- Purpose: guides the sprung pin that locks a glass lifter's turning frame, and houses its spring.
- Datum: front face of the turning hub plate; distances run away from it, along the pin.
- Pin, locked: 15.8 mm diameter from -10 to 19 mm, a 12 mm collar to 43 mm, then a 9.8 mm stem. It is drawn out by 13 mm, and the collar must stop it there.
- Spring: 15.4 mm outside, round the collar, from 19 to 56 mm.
- Carrier: a fixed plate from 35 to 43 mm.
- A hand lever on the stem rests at 62 mm.
- Room: the pin's axis is 126 mm from the hub's, inside a bearing of 140 mm bore radius.
- Side load: 1.6 kN at the pin's tip.
- Outdoors; 50 a year.

Everything here is round and on one axis, so the barrel is turned from S355 bar and welded into its carrier plate.

The bearing leaves 14 mm from the pin's axis. An outside diameter of 25 mm keeps 1.5 mm clear and gives a 4.5 mm wall round the 16 mm bore. The barrel starts 3 mm from the hub plate, so it supports the pin close to the load without touching the turning part. At the carrier the side load makes 1,600 N × 45 mm = 72 N m, or about 56 MPa.

The bore ends in a floor 56 mm from the hub plate. The spring bears on it, and the pin's collar meets it after 13 mm. A 10 mm hole through the 6 mm floor guides the stem, so the pin runs in two places. The front end, at 62 mm, is the lever's rest. A 0.5 mm chamfer leads the pin in.

The part in CadQuery (millimetres):

```python
"""Lock barrel. z runs along the pin, away from the hub plate, whose front face is at z = 87."""

import cadquery as cq

LEAD_IN = 0.5  # chamfer at the mouth of a fitting bore
INDEX_D = 16
INDEX_STEM = 10
BARREL_D, BARREL_BACK, BARREL_FLOOR, BARREL_TOP = 25, 90, 143, 149

result = (
    cq.Workplane("XY", origin=(0, 0, BARREL_BACK))
    .circle(BARREL_D / 2)
    .extrude(BARREL_TOP - BARREL_BACK)
    .faces("<Z").edges().chamfer(0.5)
    .faces(">Z").workplane().hole(INDEX_STEM)
    .faces("<Z").workplane().hole(INDEX_D, BARREL_FLOOR - BARREL_BACK)
    .faces("<Z").edges(cq.selectors.RadiusNthSelector(0)).chamfer(LEAD_IN)
)
```
